A laser sensor checks glass test tubes that a gripper dips in front of it, and this part holds the sensor at the right height above a machine's deck. The sensor is 72 mm high on a base of 42 × 20 mm, with two M4 threads 9 mm deep at 14 mm either side of its centre, its lower lens 28 mm above its base, and a 4 mm cable leaving downward at the centre; that lens must sit 108 mm above the deck. The deck is 15 mm thick, with a 12 mm cable hole straight below the sensor and a 4.5 mm hole 14 mm to either side; allow for a knock of 20 N at the sensor's top, and for 20 pieces a year.

The lens height fixes the part's height: 108 − 28 = 80 mm. A solid block does the job with three holes and no bends, so I saw it from 6061-T6 flat bar, 50 × 20 mm, and mill the width to 44 mm, which supports the whole base of the sensor.

Two M4 × 100 screws pass from under the deck through deck and block into the sensor: 15 + 80 leaves 5 mm of thread. The same two screws hold everything, so the block needs no threads. Their 4.5 mm holes are 80 mm long, nearly 18 diameters, and are drilled from both ends to meet in the middle.

A 9 mm hole down the centre takes the cable and leaves 5.5 mm of metal at front and back.

A 20 N knock, 152 mm up, tips the block over an edge 10 mm from the screws: about 300 N, shared by two.

The part in CadQuery (millimetres):

```python
"""Sensor block."""

import cadquery as cq

SENSOR_BLOCK = (44, 20, 80)
SENSOR_BOLTS = (-14, 14)
CLEARANCE = {3: 3.4, 4: 4.5, 5: 5.5, 6: 6.6, 8: 9}

w, d, h = SENSOR_BLOCK
result = (
    cq.Workplane("XY")
    .box(w, d, h, centered=(True, True, False))
    .faces(">Z")
    .workplane(origin=(0, 0, h))
    .pushPoints([(x, 0) for x in SENSOR_BOLTS])
    .hole(CLEARANCE[4])
    .faces(">Z")
    .workplane(origin=(0, 0, h))
    .hole(9)
)
```
